Below a quadrotor's deck hangs a live power board, and close under that slides the battery. A guard must keep the two apart. Measure down from the deck's underside and outward from the centre; b points at the battery socket.

- The board is an octagon, 50 mm across flats and 1.6 mm thick, against the deck. The guard holds it there.
- Four 2.2 x 9.5 mm tapping screws come down through the 4 mm deck and the board, 13 mm out along b and square to it. Their tips may not be exposed.
- Battery wires 3.6 mm thick run under the board, 3.6 mm either side of the b axis, from the socket's face at b = 37. They must not touch each other.
- Other wires leave on all sides.
- Speed controllers begin 32 mm out, at 45 degrees to b.
- The battery's top is 11 mm down.
- 100 a year.

The guard is a floor on four posts, open all round so that wires can leave anywhere. Nylon powder printing suits it: PA12 insulates, takes tapping screws, and posts and ribs need no tool.

The posts are 4.4 mm tall above a 1.5 mm floor, which leaves 0.8 mm over the 3.6 mm wires. The underside is then 1.6 + 4.4 + 1.5 = 7.5 mm down, 3.5 mm clear of the battery. It is smooth, with a 0.6 mm chamfer, so a pack slides past without catching.

Each screw reaches 9.5 - 4 - 1.6 = 3.9 mm into its post. The 1.7 mm pilot stops at the floor, so the tip stays buried.

The floor is an octagon 58 mm across flats: 4 mm beyond the board on each side and 3 mm short of the speed controllers. A 16 mm wide tongue covers the battery wires up to 0.3 mm from the socket. A rib along its middle parts the two wires, and its taller outer end props the tongue on the deck.

CAD program (CadQuery, mm):

```python
"""Power guard. A smooth floor between the battery and all that is live; its posts hold the power board on the deck and bury the screws' tips.

z = 0 is the floor's underside, 7.5 mm below the deck's, and z runs up; y is b."""

import math

import cadquery as cq

SLOT_PLAY = 0.3
BOARD_T, WALL = 1.6, 1.5
PILOT_22 = 1.7
POST_D = 5.5
POWER_BOARD_FLATS = 50
POWER_HOLE_R = 13
GUARD_FLATS, GUARD_ROOM, GUARD_RIB = 58, 4.4, 3.6  # between the power board and the battery
XT60 = (16, 16, 8)
XT60_B = 45
UP = (True, False, False)

tongue = XT60_B - XT60[1] / 2 - SLOT_PLAY
guard = (
    cq.Workplane("XY")
    .box(GUARD_FLATS, GUARD_FLATS, WALL, centered=(True, True, False))
    .edges("|Z")
    .chamfer(GUARD_FLATS / (2 + math.sqrt(2)))
    .union(cq.Workplane("XY").box(XT60[0], tongue, WALL, centered=UP))
    .faces("<Z")
    .edges()
    .chamfer(0.6)
)

# a rib parts the battery's two wires, and props the tongue on the deck
rib = cq.Workplane("XY", origin=(0, POWER_HOLE_R, WALL)).box(
    WALL, tongue - POWER_HOLE_R, GUARD_RIB, centered=UP
)
prop_b = POWER_BOARD_FLATS / 2 + 1
prop = cq.Workplane("XY", origin=(0, prop_b, WALL)).box(
    WALL, tongue - prop_b, GUARD_ROOM + BOARD_T, centered=UP
)

posts = (
    cq.Workplane("XY", origin=(0, 0, WALL))
    .polarArray(POWER_HOLE_R, 0, 360, 4)
    .circle(POST_D / 2)
    .extrude(GUARD_ROOM)
)
pilots = (
    cq.Workplane("XY", origin=(0, 0, WALL))
    .polarArray(POWER_HOLE_R, 0, 360, 4)
    .circle(PILOT_22 / 2)
    .extrude(GUARD_ROOM)
)

result = guard.union(rib).union(prop).union(posts).cut(pilots)
```
